Both forearms of an animatronic figure rock together on one cross shaft, ±15° every 3 s. From the shaft's middle, two insert bearings of 20 mm bore sit at ±150 mm, and the arms' hubs, 40 mm long with 20 mm bores and an 8 mm cross hole, at ±400 mm; the drive's lever, 12 mm thick, is at the middle. Seen along the shaft, the right hub's cross hole is turned 36° from the left one's, since that arm hangs differently. If one arm is held fast at mid-stroke, the drive puts 62 N·m into it. Damp air reaches the ends. Production is 40 a year.

Bearings and hubs all have the same 20 mm bore, so nothing calls for a shoulder. Bright S355 bar to h9 fits them as sold; it is cut to 840 mm, flush with the outer faces of the hubs, and gets 1 mm chamfers to lead it in.

Two 8 mm holes go right through, 400 mm each side of the middle and 36° apart, so that pins fix each arm in its own pose. Drilling them in a jig sets that angle once and for all.

The held arm twists the plain bar with 62,000 / 1,571 = 39 MPa. Across a pin hole the nominal stress rises to about 60 MPa, still far below yield. The lever is welded on at the middle, so the bearings have to slide in from the ends, where a coat of paint would stop them. Only the bar between the bearings is therefore painted first; the rest is painted once they are on, with the hubs' seats masked and then greased against the damp.

The model, in CadQuery:

```python
"""Arm shaft. Bright bar, h9: it fits its bearings and hubs as sold. It runs along z from its right end at z = 0; its middle is at z = 420."""

import math
import cadquery as cq

SIDES = {"left": 1, "right": -1}
ARM_X = 400
ARM_HANG = {"left": 0, "right": 36}  # the right arm is set lower on the shaft
LEAD_IN = 1
ARM_SHAFT = (20, 2 * ARM_X + 40)
ARM_PIN = (8, 40)
ARM_BONE = [(0, 0), (-28, -285), (-250, -324)]


def arm_back(side):
    """The way of the pin through an arm's hub."""
    y, z = ARM_BONE[1]
    angle = math.atan2(y, -z) + math.radians(ARM_HANG[side])
    return math.cos(angle), math.sin(angle), 0


diameter, length = ARM_SHAFT
bar = cq.Workplane("XY").circle(diameter / 2).extrude(length).edges("%CIRCLE").chamfer(LEAD_IN)

for side, way in SIDES.items():
    plane = cq.Plane(origin=(0, 0, length / 2 + way * ARM_X), xDir=(0, 0, 1), normal=arm_back(side))
    bar = bar.cut(cq.Workplane(plane).circle(ARM_PIN[0] / 2).extrude(diameter, both=True))

result = bar
```
